This piece ties together the two top rails of an underwater vehicle's frame, above the front of its round hull, and steadies the frame on the strap that holds the hull. Heights are from the hull's axis. The rails are 20 mm tubes, 108 mm to each side and 114 mm up, each with a cross hole for an M6 bolt. The strap is 11 mm wide and its outer face has a radius of 119.5 mm. A lifting arch stands on top through two feet whose undersides are 127 mm up, with 5.5 mm holes 28 mm to each side. When the vehicle is lifted by the arch, the feet pull up with about 140 N together. It works in sea water, and ten are built a year.

The strap's radius, the rails and the feet's height leave only 7.5 mm of metal at the middle, so the piece has to be stiff: 6061-T6, milled from plate and painted.

It is 38 mm long, well over the strap's width. With the feet pulling 70 N each, 70 mm inboard of the rails, the thin middle sees 70 × 70 / 356 = 14 MPa.

The underside is cut to the strap's 119.5 mm radius and reaches down both flanks to 79 mm above the axis, so the yoke cannot slip sideways on the hull. Each end is hollowed to the rail and laps 5 mm round it. The hollow locates the tube, and an M6 thread 18 mm deep takes the bolt.

The holes for the feet's screws run through to the strap side. There the metal is nearly 11 mm thick, enough for M5 threads.

The model, in FreeCAD:

```python
"""Fore yoke. Ties the top rails, bears on the fore strap and carries the arch's feet."""

import FreeCAD as App
import Part
from FreeCAD import Vector

PITCH = {3: 0.5, 4: 0.7, 5: 0.8, 6: 1.0}
AXIS_Z = 258
HULL_R = 115
TUBE_D = 20
SIDE_Y = 108
RAIL_Z = 372
INNER_Y = SIDE_Y - TUBE_D / 2
HORN = 5
STRAP_T = 1.5
LINER_T = 3
STRAP_R = HULL_R + LINER_T
YOKE_T = 38
YOKE_LOW = 337
YOKE_TOP = 385
FOOT_BOLT_Y = 28
X, Y, Z = Vector(1, 0, 0), Vector(0, 1, 0), Vector(0, 0, 1)
SIDES = (-1, 1)


def drill(point, way, d, depth, above=0):
    """A drill that enters at the point, against the outward way."""
    return Part.makeCylinder(d / 2, depth + above, point + way * above, way * -1)


def tap(point, way, m, depth, above=0):
    """A blind thread, drilled three pitches deeper."""
    return [
        drill(point, way, m, depth, above),
        drill(point, way, m - PITCH[m], depth + 3 * PITCH[m]),
    ]


def cope(y, z, d=TUBE_D, length=80):
    """The hollow that sits on a tube that runs along x."""
    return Part.makeCylinder(d / 2, length, Vector(-length / 2, y, z), X)


def coped_ends(m=6, z=0):
    """Both ends of a cross member: a hollow for the side tube, and threads for its bolts."""
    tools = [cope(s * SIDE_Y, z) for s in SIDES]
    for s in SIDES:
        tools += tap(Vector(0, s * INNER_Y, z), Y * s, m, 3 * m, above=2)
    return tools


end_y = SIDE_Y - HORN
low = YOKE_LOW - AXIS_Z
top = YOKE_TOP - AXIS_Z

block = Part.makeBox(YOKE_T, 2 * end_y, top - low, Vector(-YOKE_T / 2, -end_y, low))
low_corners = [
    e for e in block.Edges
    if abs(e.CenterOfMass.z - low) < 1e-4 and abs(abs(e.CenterOfMass.y) - end_y) < 1e-4
]
block = block.makeFillet(3, low_corners)

tools = [cope(0, 0, 2 * (STRAP_R + STRAP_T))]
tools += coped_ends(z=RAIL_Z - AXIS_Z)
tools += [drill(Vector(0, s * FOOT_BOLT_Y, top), Z, 5, 20) for s in SIDES]
for tool in tools:
    block = block.cut(tool)

result = block.removeSplitter()
Part.show(result)
```
